- Closes the right end of a sliding stage and keeps a 12 mm finger off its toothed belt.
- Datum: upper pulley axis in the plane of the saddle's end face; x outward, y rearward, z up, in mm.
- Saddle: 6 mm plate, z −11.5 to −5.5, M3 threads at y 37 and 59, z −8.5. The belt passes its notch, x −14 to 0, y 10 to 27.
- Pulleys, 16 mm over flanges, x −20.7 to −4: axes at (0, 0) and (y 40.75, z −35.4). Screw end: x −0.5.
- Drive plate closes the bay at x −21. The screw heads of its bearing cap reach x −16.7; one lies at y 6.5, z 7.
- On the saddle, the deck's front rail, y 22.5 to 31.5 and up to z 1, ends at x −15. Its buffer, y 14 to 22 and up to z 0.5, ends at x −20.55.
- Deck slides past above z 1.5, behind y 10.
- Cover: inner front y −9.5, inner top z 10, M3 screw at x 3.5, z 1.5. The inside of its skirt slopes from (y −9.5, z −12.1) to (y 15.3, z −57.8).
- 60 a year.

A flat plate would close only the end; a finger could still come from below, behind or through the notch. So this is a cup, milled in one piece from 6061 and left bare.

The end wall is 7 mm thick, enough for an M3 thread in its front edge for the cover. Its outline follows the cover's inside and stays 2 mm under the deck.

A floor and a rear wall, both 2.5 mm thick, reach 20 mm inward and stop 1 mm short of the drive plate. The rear wall ends 1 mm under the saddle. Above the saddle a lid, also with a 1 mm gap, leaves 5 mm of the notch open behind it. A tapered lip behind the upper pulley clears its flange by about 1.2 mm.

Two countersunk M3 screws hold the plate to the saddle. With these and the cover's screw out, it comes off and opens the belt's bay.

The model, in FreeCAD:

```python
"""X end plate. It guards the belt: a wall shuts the bay below and behind, a lid lies over the saddle's notch, and a lip behind the upper pulley.

The brief's datum lies at (185, -167, 83.5) here; the axes point the same way."""

import math
import FreeCAD as App
import Part
from FreeCAD import Vector

RIGHT = Vector(1, 0, 0)
FRONT = Vector(0, -1, 0)
SHEET = 1.5
SADDLE_Y = (-157, -60)
SADDLE_Z = (72, 78)
X_PLATE_X = (156, 164)
X_END_X = (185, 192)
BELT_GUARD_T = 2.5
BELT_GUARD_GAP = 1
BELT_GUARD_REAR = -100
BELT_LID_Y = (-153, -145)
BELT_LIP_Z = 88
STAGE_COVER_Y = (-178, -158)
STAGE_COVER_Z = (71, 95)
STAGE_COVER_R = 3
SKIRT_Y = -153
SKIRT_Z = 25
DECK_Z = (85, 96)


def prism(span, corners):
    """Extrudes an outline along x. A corner is (y, z), or (y, z, radius)."""
    low, high = span
    points = [Vector(low, corner[0], corner[1]) for corner in corners]
    bends = []
    for i, (y, z, *radius) in enumerate(corners):
        p = points[i]
        if radius:
            r = radius[0]
            a = (points[i - 1] - p).normalize()
            b = (points[(i + 1) % len(points)] - p).normalize()
            half = a.getAngle(b) / 2
            reach = r / math.tan(half)
            middle = p + (a + b).normalize() * (r / math.sin(half) - r)
            bends.append([p + a * reach, middle, p + b * reach])
        else:
            bends.append([p])
    edges = []
    for i, bend in enumerate(bends):
        edges.append(Part.LineSegment(bends[i - 1][-1], bend[0]).toShape())
        if len(bend) == 3:
            edges.append(Part.Arc(*bend).toShape())
    return Part.Face(Part.Wire(edges)).extrude(Vector(high - low, 0, 0))


METRIC = {3: (0.5, 2.5, 3.4)}  # pitch, tap drill, clearance hole
DRILL_POINT = math.tan(math.radians(20))


def cleared(d, length, place, way):
    """A countersunk clearance hole. The screw's head faces along way."""
    _, _, hole = METRIC[d]
    sink = Part.makeCone(1.12 * d, hole / 2, 1.12 * d - hole / 2, place, -way)
    return Part.makeCylinder(hole / 2, length, place, -way).fuse(sink)


def threaded(d, depth, place, way):
    """A blind tapped hole, with the tap drill's run-out below the thread."""
    pitch, drill, _ = METRIC[d]
    end = depth + 2 * pitch
    profile = [(0, 0), (d / 2, 0), (d / 2, -depth), (drill / 2, -depth), (drill / 2, -end), (0, -end - drill / 2 * DRILL_POINT), (0, 0)]
    face = Part.Face(Part.makePolygon([Vector(r, 0, z) for r, z in profile]))
    solid = face.revolve(Vector(0, 0, 0), Vector(0, 0, 1), 360)
    solid.Placement = App.Placement(place, App.Rotation(Vector(0, 0, 1), way))
    return solid


X_END_SCREWS = [Vector(X_END_X[1], y, sum(SADDLE_Z) / 2) for y in (-130, -108)]
STAGE_COVER_SCREW = Vector(sum(X_END_X) / 2, STAGE_COVER_Y[0], 85)
INSIDE_FRONT, INSIDE_TOP = STAGE_COVER_Y[0] + SHEET, STAGE_COVER_Z[1] - SHEET
BOSS_REAR = SADDLE_Y[0] - 0.5
INSIDE_SKIRT = (SKIRT_Y + 2, SKIRT_Z + 1)

top, rear, (front, low), wall, (lid_front, lid_rear) = DECK_Z[0] - 2, BELT_GUARD_REAR, INSIDE_SKIRT, BELT_GUARD_T, BELT_LID_Y
bay, under, over = (X_PLATE_X[1] + BELT_GUARD_GAP, X_END_X[0]), SADDLE_Z[0] - BELT_GUARD_GAP, SADDLE_Z[1] + BELT_GUARD_GAP

plate = prism(X_END_X, [(rear, top, 3), (BOSS_REAR, top, 3.2), (BOSS_REAR, INSIDE_TOP),
                        (INSIDE_FRONT, INSIDE_TOP, STAGE_COVER_R + 0.2), (INSIDE_FRONT, STAGE_COVER_Z[0] + 1),
                        INSIDE_SKIRT, (rear, low, 3)])
guard = prism(bay, [(front, low), (rear, low, 3), (rear, under), (rear - wall, under), (rear - wall, low + wall, 3.2), (front, low + wall)])
lid = prism(bay, [(lid_front, top), (lid_front, top - 1), (lid_front + 4, over), (lid_rear, over), (lid_rear, top)])
lip = prism((bay[0] + 4, bay[1]), [(BOSS_REAR, BELT_LIP_Z), (BOSS_REAR, INSIDE_TOP),
                                   (BOSS_REAR - 4.5, INSIDE_TOP), (BOSS_REAR - 1.5, BELT_LIP_Z)])
plate = plate.multiFuse([guard, lid, lip]).removeSplitter()

for place in X_END_SCREWS:
    plate = plate.cut(cleared(3, 14, place, RIGHT))
plate = plate.cut(threaded(3, 6 + 1.6 * METRIC[3][0], STAGE_COVER_SCREW, FRONT))

result = plate
Part.show(result)
```
